Two of these wheels drive a 425 g toy, which makes 200,000 a year. Measure from the wheel's inner face. There the 2 mm steel axle has a shoulder with a 0.3 mm cone, and outside it a knurl; the axle's bearing begins 5 mm further out and is closed 0.15 mm beyond the axle's end. A soft tyre, 14.6 mm inside, 18 mm outside and 3 mm wide, goes on from the inner side and must not walk off outward. The turret leaves room for the rim up to 4.8 mm from the inner face. One wheel may have to carry 2.1 N and pass on the axle's full 16 mN m at about 310 rpm, on hard floors and near greased gears.

The wheel is pressed onto a knurl and stays stretched for life, close to grease. ABS can crack in that state, so I mould it in polypropylene.

The rim is 15 mm across and stretches the tyre by about 2.6 %, which holds it without glue. A flange on the outer side, 0.7 mm high and 1 mm wide, keeps the tyre from walking outward, and the inner edge is chamfered so that it slips on. Rim and web are both 1.2 mm thick, so that they cool evenly.

The hub is 4.4 mm across with a 1.98 mm bore. It is 4.8 mm long, a little longer than the rim is wide: it gives the knurl more grip and leaves 0.2 mm before the bearing. The axle's ends limit its end play, as they meet the closed ends of the bearings after 0.15 mm; the hub would touch next, and the rim last. The mould parts at the flange.

CAD program (CadQuery, mm):

```python
"""Drive wheel. From its inner face at z = 0. Both are fast on the axle: the turret keeps its heading while they grip, and swivels when they slip."""

import cadquery as cq

THIN = 1.2
KNURL_GRIP = 0.02  # on the wire; the knurl stands 0.1 over it and is left undrawn
LEAD = 0.3  # lead-in chamfers
PIN = 2

DRIVE_HUB_D = 15
DRIVE_WHEEL_X = (6.3, 10.7)
TURRET_BEARING_X = (11.3, 12.7)

width, r, end = DRIVE_WHEEL_X[1] - DRIVE_WHEEL_X[0], DRIVE_HUB_D / 2, TURRET_BEARING_X[0] - DRIVE_WHEEL_X[0] - 0.2
bore_r = (PIN - KNURL_GRIP) / 2

# Half section as (radius, level) corners
wheel = (
    cq.Workplane("XZ")
    .polyline([
        (bore_r + LEAD, 0), (2.2, 0), (2.2, 1.6), (r - THIN, 1.6), (r - THIN, 0), (r - LEAD, 0), (r, LEAD),
        (r, width - 1), (r + 0.7, width - 1), (r + 0.7, width), (r - THIN, width), (r - THIN, 2.8), (2.2, 2.8),
        (2.2, end), (bore_r, end), (bore_r, LEAD),
    ])
    .close()
    .revolve(360, (0, 0, 0), (0, 1, 0))
)

result = wheel
```
